- Floor of a drone's sealed power bay; 150 a year.
- Datum: middle of the rear cross beam; x forward.
- Supports: corner blocks with M4 threads at (0, ±127) and (−5, ±172); spacers at (0, ±76).
- Battery socket, M4 from below: (45, ±40) and (25, ±40). The pack is pushed down onto it.
- Bus bar insulators, M4: (−36, ±28) and (−143, ±28). The bars carry 68 V and 280 A.
- Fuse holders, each with two M4 screws 20 mm apart across the deck: centred at (−97, −80), (−109, 80), (−121, −80) and (−133, 80).
- Cable grommets for 30 mm holes in 2.3 mm sheet: (10, ±152) and (−63, ±102).
- The cover's rim runs at y ±183 from x 33 to −95, then slants in to ±100 at x −163. In front it runs in along x 33 to y ±66, then back to x 3 and across, so the battery socket's body stands outside. Its screws rise at (−60, ±166) and (−146, ±53).
- Rain and spray from below.

This is a flat plate full of holes, so I cut it by laser in one pass. The grommets are made for 2.3 mm sheet, and 2.28 mm aluminium 5052-H32 suits them. It costs less than carbon sheet and needs only anodising.

The outline follows the cover's rim except at the battery socket, so a gasket can lie right at the edge; behind the socket's body it crosses the plate. In front, a tab 116 mm wide reaches 55 mm ahead of the beam's middle, under the battery socket. The push of the pack lands there, close to the spacers on the beam.

All fixing holes are 4.5 mm clearance holes. The threads are in the neighbours, because this sheet holds only about three pitches of M4. The four 30 mm holes are the only ways through it for cables, and grommets close them. The metal conducts, so the live bars depend on their insulators.

CAD program (CadQuery, mm):

```python
"""Rear deck, in the whole drone's coordinates: the middle of the rear cross beam is at x = -305, y = 0, and the deck's underside at z = 636."""

import cadquery as cq

SIDES = (-1, 1)
CROSS_X = -305
CORNER_TOP = 636
DECK_T = 2.28
DECK_SCREWS = ((-305, 127), (-310, 172))
REAR_WELL = ((-262, 186), (-295, 152), 34)  # the rear arms' cables rise through it
DECK_PROP = (CROSS_X, 76)  # a spacer on each side carries the battery's socket on the cross beam
SKIN = 2.2
EDGE_R = 5
TAIL_PLAN = ((-272, 183), (-400, 183), (-468, 100))
CLEAT_HOLE = 15
BUS_Y = 28
BUS_SIDES = SIDES * 4  # the side that each tap feeds: rear arms, front arms, pumps, converter and avionics supply
BUS_TAPS = range(-354, -439, -12)
BUS_FIX = (-341, -448)
FUSE_Y = 80
FUSE_BOLT = 10
REAR_WAY = (-368, 102)
REAR_WAY_D = 30
PLUG_BOLTS = ((-260, 40), (-280, 40))
CLEAR = {4: 4.5}


def both_sides(half):
    """The whole outline of which this is the left half."""
    return [*half, *[(x, -y) for x, y in half[::-1]]]


def mirrored(points):
    return [(x, s * y) for x, y in points for s in SIDES]


def fuse_places():
    """The taps of the pumps, the converter and the avionics supply have a fuse in their plus lead."""
    return [(x, side * FUSE_Y) for x, side in zip(BUS_TAPS[4:], BUS_SIDES[4:])]


def fuse_screws():
    return [(x, y + dy) for x, y in fuse_places() for dy in (-FUSE_BOLT, FUSE_BOLT)]


cleat_screws = [
    (-365, TAIL_PLAN[0][1] - SKIN - CLEAT_HOLE),
    (TAIL_PLAN[-1][0] + SKIN + CLEAT_HOLE, 53),
]
screws = mirrored([*DECK_SCREWS, DECK_PROP, *PLUG_BOLTS, *[(x, BUS_Y) for x in BUS_FIX], *cleat_screws])

result = (
    cq.Workplane("XY", origin=(0, 0, CORNER_TOP))
    .polyline(both_sides([(-250, 58), (TAIL_PLAN[0][0], 58), *TAIL_PLAN]))
    .close()
    .extrude(DECK_T)
    .edges("|Z")
    .fillet(EDGE_R)
    .faces(">Z")
    .workplane(origin=(0, 0, 0))
    .pushPoints([*screws, *fuse_screws()])
    .hole(CLEAR[4])
    .pushPoints(mirrored([REAR_WELL[1], REAR_WAY]))
    .hole(REAR_WAY_D)  # cable holes
)
```
